- Joins a carbon rotor arm to its folding hinge on a drone.
- Datum: hinge axis at mid height; x along the arm, y the way it folds (126°).
- Hinge: 12 mm pin in two bushes, 14 mm outside and 12 long, between fork plates 60.4 mm apart with a 2 mm spacer at each. Each bush stands 1.5 mm out of the sleeve, inside its spacer.
- Tube: 50 mm outside, 46 inside, axis at y = -42, starting at x = 75.
- Open, it rests on a fork wall at y = -72 that ends at x = 92.
- A latch link, 8 mm hexagon, pushes towards -x with about 800 N on a 10 mm cross pin at (132, -86), parallel to the hinge.
- Five leads and hoses, up to 8 mm each, pass from the frame into the tube.
- Rotor thrust: 490 N at x = 900.
- Crop chemicals and washing; 1,600 a year.

Barrel, stop rib and latch lug share one section along the arm, so I extrude it in 6061 and mill the rest. The section is the same above and below, so one sleeve fits all four corners.

The tube is bonded in a 50.1 mm bore for 110 mm, over twice its diameter, and an M5 screw pins it. The latch's cross pin lies over that screw's head and keeps it in. Behind the seat the bore narrows to 47.5 mm, which gives the tube a shoulder and the leads a way through.

At the hinge, two 12 mm ears hold the bushes as far apart as the fork allows, with centres 47 mm apart. Each ear backs only the inner 10.5 mm of its bush, and these lengths are centred 45.5 mm apart, so the 441 N·m from the rotor becomes 9.7 kN per bush, or 77 MPa on 12 x 10.5 mm. The lug is 25 mm wide, with a 10 mm slot in which the link swings.

The part in OpenSCAD (millimetres):

```openscad
// Root sleeve.

$fn = 96;
EPS = 0.2;

LEAD_IN = 0.5;

ARM_OFFSET = 42;
TUBE_D = 50;
STOP_Y = -72;
LATCH_LUG = [132, -86];
TRUNNION_D = 10;
SLEEVE_R = 28;
SLEEVE_FLAT = 12.5;
SLEEVE_L = 185;
SLEEVE_STEP = 146;
SLEEVE_VOID = 47.5;
SLEEVE_EAR = 12;
SLEEVE_EAR_END = 45;
LUG_GAP = 5;
LUG_FLOOR = -77;
TUBE_START = 75;
TUBE_SEAT = TUBE_D + 0.1;
BUSH_D = 14;
SLEEVE_BACK = -ARM_OFFSET - SLEEVE_R;
SLEEVE_FRONT = -ARM_OFFSET + SLEEVE_R;
SLEEVE_SECTION = [
    [15, SLEEVE_R], [-ARM_OFFSET - SLEEVE_FLAT, SLEEVE_R],
    [SLEEVE_BACK, SLEEVE_FLAT], [-96, SLEEVE_FLAT],
    [-96, -SLEEVE_FLAT], [SLEEVE_BACK, -SLEEVE_FLAT],
    [-ARM_OFFSET - SLEEVE_FLAT, -SLEEVE_R], [15, -SLEEVE_R]
];
SLEEVE_PLAN = [
    [0, STOP_Y, 0], [92, STOP_Y, 1], [97, SLEEVE_BACK, 8],
    [123.5, SLEEVE_BACK, 6.5], [123.5, -94.5, 8],
    [140.5, -94.5, 8], [140.5, SLEEVE_BACK, 6.5],
    [SLEEVE_L, SLEEVE_BACK, 0], [SLEEVE_L, SLEEVE_FRONT, 0],
    [38, SLEEVE_FRONT, 8], [10, 14, 13], [-14, 14, 13],
    [-14, -8, 8], [0, -18, 6.5]
];
SLEEVE_BEVEL = (SLEEVE_R + SLEEVE_FLAT) * cos(45);
SLEEVE_SCREW_D = 5;  // it pins the tube, and the trunnion over its head keeps it in
SLEEVE_SCREW_DEPTH = 11;

function xy(p) = [p[0], p[1]];
function unit(v) = v / norm(v);

// Points of the arc that rounds corner p between its neighbours a and b.
function bend(a, p, b, r) =
    let (
        back = unit(a - p),
        on = unit(b - p),
        half = acos(back * on) / 2,
        centre = p + unit(back + on) * r / sin(half),
        first = p + back * r / tan(half) - centre,
        start = atan2(first[1], first[0]),
        sweep = (cross(back, on) < 0 ? 1 : -1) * (180 - 2 * half),
        steps = ceil($fn * abs(sweep) / 360)
    )
    [for (i = [0:steps])
        centre + r * [cos(start + sweep * i / steps), sin(start + sweep * i / steps)]];

// A face through corners [x, y, r]; the third number rounds that corner.
module outline(corners) {
    n = len(corners);
    polygon([
        for (k = [0:n - 1])
            let (p = corners[k])
            each p[2] == 0
                ? [xy(p)]
                : bend(xy(corners[(k + n - 1) % n]), xy(p), xy(corners[(k + 1) % n]), p[2])
    ]);
}

// A reamed through hole, down from the origin, with a lead-in at its mouth.
module ream(d, depth) {
    r = d / 2;
    rotate_extrude()
        polygon([
            [0, EPS], [r + LEAD_IN, EPS], [r + LEAD_IN, 0],
            [r, -LEAD_IN], [r, -depth - EPS], [0, -depth - EPS]
        ]);
}

module sleeve_axis() {
    translate([0, -ARM_OFFSET, 0]) rotate([0, 90, 0]) children();
}

module body() {
    difference() {
        intersection() {
            translate([-20, 0, 0])
                rotate([90, 0, 90])
                    linear_extrude(SLEEVE_STEP + 2 + 20) polygon(SLEEVE_SECTION);
            linear_extrude(2 * SLEEVE_R + 2, center = true) outline(SLEEVE_PLAN);
        }
        for (s = [1, -1])
            translate([0, -ARM_OFFSET, 0])
                rotate([s * 45, 0, 0])
                    translate([SLEEVE_EAR_END, SLEEVE_BEVEL, -30])
                        cube([SLEEVE_L - SLEEVE_EAR_END, 50 - SLEEVE_BEVEL, 60]);
    }
    sleeve_axis()
        translate([0, 0, SLEEVE_STEP])
            cylinder(d = 2 * SLEEVE_R - 0.6, h = SLEEVE_L - SLEEVE_STEP);
}

module tube_bore() {
    sleeve_axis()
        rotate_extrude()
            polygon([
                [0, -20], [SLEEVE_VOID / 2, -20], [SLEEVE_VOID / 2, TUBE_START],
                [TUBE_SEAT / 2, TUBE_START], [TUBE_SEAT / 2, SLEEVE_L - LEAD_IN],
                [TUBE_SEAT / 2 + LEAD_IN + EPS, SLEEVE_L + EPS], [0, SLEEVE_L + EPS]
            ]);
}

difference() {
    body();

    // gap between the ears
    translate([-20, SLEEVE_FRONT, SLEEVE_EAR - SLEEVE_R])
        cube([SLEEVE_EAR_END + 20, 20 - SLEEVE_FRONT, 2 * (SLEEVE_R - SLEEVE_EAR)]);

    // slot in the latch lug
    translate([110, -100, -LUG_GAP])
        cube([SLEEVE_STEP - 110, LUG_FLOOR + 100, 2 * LUG_GAP]);

    tube_bore();

    // pin holes
    translate([0, 0, SLEEVE_R]) ream(BUSH_D, 2 * SLEEVE_R);
    translate([LATCH_LUG[0], LATCH_LUG[1], SLEEVE_FLAT]) ream(TRUNNION_D, 2 * SLEEVE_FLAT);

    // screw hole
    translate([LATCH_LUG[0], LUG_FLOOR - EPS, 0])
        rotate([-90, 0, 0])
            cylinder(d = SLEEVE_SCREW_D, h = SLEEVE_SCREW_DEPTH + 2 * EPS);
}
```
